- Joins a robot's wrist bend joint to the drive that turns the hand.
- Datum: the bend joint's neck face, z = 0; the drive's mounting face is at z = 45, on the same axis.
- Neck: 74 mm across; four 3.2 mm holes on a 22 × 60 rectangle, screws reaching 11 mm past the face; two 5.5 mm locating holes, 3 deep, 60 apart in the 22 direction. Its opening has a 14 mm wide slot to one side, 33 mm from the axis, for the cable's plug.
- Drive: 74 mm across; four 2.9 mm thread-forming screws on a 66.5 circle, reaching 13 mm past its face. Its motor and a 59 mm round board stand into the tube, the board's far side 23.6 mm deep.
- Peak load: 7 Nm, twist or bending.
- Dusty, sometimes wet.
- Yearly need: 20.

The drive's board is 59 mm across and its screws sit on a 66.5 mm circle, in a tube of 74 mm. That settles the wall. I bore the drive end to 60.5 mm, which clears the board by 0.75 mm and leaves 6.75 mm, with nearly 2 mm of plastic inside each 2.3 mm pilot hole. A twist of 7 Nm loads each screw sideways with 7 / (4 × 0.03325) = 53 N. Bending is what pulls on the threads: up to 7 / (2 × 0.03325) = 105 N here, and 7 / (4 × 0.011) = 159 N at the neck, across the 22 mm between its screws. That is about 2 MPa of shear round the thread, where sintered nylon bears over 20.

At the neck end the screws sit closer to the axis, so the bore narrows to 53 mm there. The step is a cone between 12 and 16 mm from the face, well short of the board. The thick end takes four pilot holes, 13 deep, and carries two 5 mm pegs. A 14 mm slot through it continues the neck's, so the plug passes.

With pegs, slot and two screw patterns in one short tube, sintering it in PA12 saves all machining. Two fine grooves run round the outside.

The model, in FreeCAD:

```python
"""Wrist tube."""

import math

import FreeCAD as App
import Part
from FreeCAD import Vector

A6_FACE = 122
PEG_D = 5
WRIST_SEAMS = (6, 22)
SMALL = dict(bolt_r=33.25, bolts=4, bolt_turn=45, pilot=2.3, seat=23)
WRIST = dict(neck=54, r=37, wall=2.5,
             screws=(22, 60), pilot=2.3, boss=13, ring_bore=60.5)


def polar(r, degrees):
    return r * math.cos(math.radians(degrees)), r * math.sin(math.radians(degrees))


def circle_of(r, count, first=0):
    return [polar(r, first + 360 * k / count) for k in range(count)]


def corners(width, height):
    return [(sx * width / 2, sy * height / 2) for sx, sy in ((1, 1), (-1, 1), (-1, -1), (1, -1))]


def both_sides(points):
    return [(side * x, y) for side in (1, -1) for x, y in points]


def posts(points, d, start, end):
    return [Part.makeCylinder(d / 2, end - start, Vector(x, y, start)) for x, y in points]


def block(xs, ys, zs):
    return Part.makeBox(xs[1] - xs[0], ys[1] - ys[0], zs[1] - zs[0], Vector(xs[0], ys[0], zs[0]))


def turned(points):
    """Revolves an outline of (radius, height) about the z axis."""
    outline = Part.makePolygon([Vector(r, 0, z) for r, z in points + points[:1]])
    return Part.Face(outline).revolve(Vector(0, 0, 0), Vector(0, 0, 1), 360)


def case_bolts(d):
    return circle_of(d["bolt_r"], d["bolts"], d["bolt_turn"])


def tube_face(tube, j, depth):
    """A tube's end that takes a neck: a ring with pilot holes and two locating pegs."""
    tube = tube.cut(posts(corners(*j["screws"]), j["pilot"], 0, j["boss"]))
    tube = tube.fuse(posts(both_sides([(j["r"] - 7, 0)]), PEG_D, -2.5, 0))
    return tube.cut(block((-7, 7), (j["wall"] + 1.5 - j["r"], 0), (0, depth)))


j, length = WRIST, A6_FACE - WRIST["neck"] - SMALL["seat"]
r, bore_r, boss = j["r"], j["ring_bore"] / 2, j["boss"]
seams = [point for z in WRIST_SEAMS for point in ((r, z - 0.5), (r - 0.5, z), (r, z + 0.5))]

tube = turned([(26.5, 0), (r - 0.6, 0), (r, 0.6), *seams, (r, length), (bore_r, length), (bore_r, boss + 3), (26.5, boss - 1)])
tube = tube.cut(posts(case_bolts(SMALL), SMALL["pilot"], length - 14.5, length))
tube = tube_face(tube, j, depth=18)

result = tube.removeSplitter()
Part.show(result)
```
